The wings of our underwater glider sit in printed nylon saddles. Each saddle lies over stainless 316 pads, 6 mm thick and bonded to the hull, and is held by M4 countersunk screws (90°, head 9 mm) into the pads. Nylon creeps, so we need a small piece at each screw that keeps the joint tight.

Measure from the pad's top face. The saddle's skin, rounded to a 119 mm radius, is 3.6 mm above it over the screw, and nothing may stand proud of that. We cut the saddle's hole to suit you, but keep at least 1.5 mm of nylon over the pad. The saddle goes on sideways first, so your piece must follow from outside.

A wave puts up to 300 N on the worst screw. The place is wet with sea water for weeks. Quantity: 144 a year.

The screw's pull must go from metal to metal, with the nylon only trapped. So the piece is a flanged bush that stands on the pad: an 8 mm body and a 12 mm flange, 3.2 mm high in all, which ends 0.4 mm under the skin at its centre and about 0.25 mm at its rim.

The flange is 1.6 mm thick and leaves 1.6 mm of nylon beneath it. Cut its seat in the saddle to leave 1.5 to 1.6 mm, never more: on thicker nylon the flange lands before the body reaches the pad, and the screw pulls on the nylon after all. The worst 300 N spreads over a ring of about 59 mm², or 5 MPa on the nylon.

The 9 mm screw head is wider than the body, so the countersink opens in the flange, where a rim of 1.5 mm remains. Below it a 4.5 mm bore clears the thread.

It is 316, like pad and screw, so no second metal joins them in salt water. At this size it is turned from bar and parted off, the countersink is cut in a jig, and the bush is blackened.

The part in CadQuery (millimetres):

```python
"""Saddle bush. z = 0 is the flange's top face; the pad's top face lies at z = -3.2."""

import cadquery as cq

PAD_SCREW_R = 118.6
PAD_T = 6
PAD_FLAT = 109.2
BOND = 0.2
PAD_TOP = PAD_FLAT + BOND + PAD_T
BUSH_D, BUSH_FLANGE = 8, (12, 1.6)  # stands on the pad and takes the screw's pull off the nylon
CLEAR = {3: 3.4, 4: 4.5, 5: 5.5, 10: 10.5}
SUNK_HEAD = {4: 8.96, 5: 11.2}

bush = (
    cq.Workplane("XY")
    .circle(BUSH_D / 2)
    .extrude(-(PAD_SCREW_R - PAD_TOP))
    .faces(">Z")
    .workplane()
    .circle(BUSH_FLANGE[0] / 2)
    .extrude(-BUSH_FLANGE[1])
    .faces(">Z")
    .workplane()
    .cskHole(CLEAR[4], SUNK_HEAD[4], 90)
)

result = bush
```
